Cartons slide along two aluminium side guides on a roller conveyor, and the bare metal scuffs their print. Each guide needs a replaceable rubbing face, 600 a year in all.

In section, with heights from its middle line, the guide has a front flange 30 mm high and 6 mm deep, and behind it a body 24 mm high. Both run the full 910 mm. An end piece 34 mm high, push-fitted with a finned plug, closes each end of the guide. Only the infeed end is free for sliding parts on: the conveyor's end stop stands close behind the other. Clamps hold the guide from behind, so the first 14 mm behind the flange's front face are free for you, above and below the body.

Cartons weigh up to 30 kg and push lightly sideways. The hall is dry and dusty. A fitter should change the face by hand, without glue or screws.

HDPE slides well on card and doesn't mark it. The section is the same all along, so it is extruded and sawn: 600 pieces are some 544 m a year.

The strip wraps round the guide's flange. Its face is 36 mm high and 3 mm thick, and stands past the flange above and below, so no carton meets metal. Two hooks, 2.3 mm thick, reach behind the flange. They end 8.5 mm behind the flange's front, well short of the clamps.

Both parts are extrusions and vary, so there is 0.5 mm of play in height and 0.2 mm in depth. With the end piece at the infeed end pulled out, it slides on by hand.

Sawn to 907 mm at 20 °C, it is 3 mm shorter than the guide. HDPE grows about 0.15 mm per kelvin over this length and the aluminium 0.02 mm, so 20 K of warming take 2.6 mm of that room. A strip only 0.4 mm short uses up its room in 3 K; at 20 K it is 2.2 mm too long, and pushes out an end piece or bows. The flange bared at the ends lies 3 mm behind the face. That the end pieces stay put in a warm hall is to be tested.

CAD program (FreeCAD, mm):

```python
"""Wear strip, as it sits on the guide: X runs along the guide from its middle, and Z up from its middle line.
The flange's front face is at Y = -14, and the cartons pass on the -Y side."""

import FreeCAD as App
import Part
from FreeCAD import Vector

GUIDE_X0 = -455
GUIDE_X1 = 455
GUIDE_RAIL_H = 30
STRIP_PLAY = 0.5  # between two extrusions as they are sold
END_ROOM = 1.5  # at each end, at 20 °C: in 20 K the strip outgrows the guide by 2.6


def prism(points, x0, x1):
    """A solid from x0 to x1 with the corners (y, z)."""
    corners = [Vector(x0, y, z) for y, z in points]
    wire = Part.makePolygon(corners + corners[:1])
    return Part.Face(wire).extrude(Vector(x1 - x0, 0, 0))


def wear_strip_section():
    inside = (GUIDE_RAIL_H + STRIP_PLAY) / 2
    half = [(-17, 18), (-5.5, 18), (-5.5, 12.5), (-7.8, 12.5), (-7.8, inside), (-14, inside)]
    return half + [(y, -z) for y, z in half[::-1]]


result = prism(wear_strip_section(), GUIDE_X0 + END_ROOM, GUIDE_X1 - END_ROOM)
Part.show(result)
```
